A ring is needed to hold the magnets of an outer-rotor motor and close their field. It turns at up to 2,560 rpm and passes 2.75 N m to an aluminium wheel.

Measured forward from the wheel's shoulder: the wheel offers a spigot 84.9 mm across and about 2.2 mm long; 42 magnets, north and south in turn, stand from 2.5 to 10.5. Each is 5 mm wide and 1.5 thick, with its outer face curved to 84.74 mm across. The stator inside them is 81 mm across. Outside, a fixed drum has a bore of 87.8 mm, which the ring must never touch.

Temperatures run from -20 to 80 °C. We build 1,500 motors a year.

The ring has to carry flux, so it is steel: S355, turned inside and outside on the end of a tube and parted off.

Its bore is 84.8 mm. That leaves a 0.03 mm bond line behind the magnets and 0.1 mm of interference on the wheel's spigot. At -20 °C the aluminium shrinks about 0.04 mm more than the steel, so the fit holds.

The outside is 86.8 mm, which keeps 0.5 mm to the drum and gives a wall of 1 mm. That is thin for the flux of a 5 mm pole, and the steel will saturate in part between neighbouring magnets. I accept this, since a thicker wall would either close the running gap or push the magnets inward.

It is 10.5 mm long, ending flush with the magnets. A 0.3 mm chamfer at the rear of the bore leads it onto the spigot.

The part in FreeCAD (millimetres):

```python
"""Rotor yoke, built about the motor's axis: z runs forward, and the wheel's shoulder lies at z = 12.5."""

import FreeCAD as App
import Part
from FreeCAD import Vector

EDGE = 0.3  # edge break and lead-in
STATOR_REAR = 15
MAGNET_L = 8
YOKE_D = 86.8
YOKE_BORE = 84.8
YOKE_REAR = 12.5
YOKE_FRONT = STATOR_REAR + MAGNET_L
YOKE_SECTION = [
    Vector(YOKE_BORE / 2, 0, YOKE_FRONT),
    Vector(YOKE_BORE / 2, 0, YOKE_REAR + EDGE),
    Vector(YOKE_BORE / 2 + EDGE, 0, YOKE_REAR),
    Vector(YOKE_D / 2, 0, YOKE_REAR),
    Vector(YOKE_D / 2, 0, YOKE_FRONT),
]


def half_section(section):
    return Part.Face(Part.makePolygon(section + section[:1]))


result = half_section(YOKE_SECTION).revolve(Vector(0, 0, 0), Vector(0, 0, 1), 360)
Part.show(result)
```
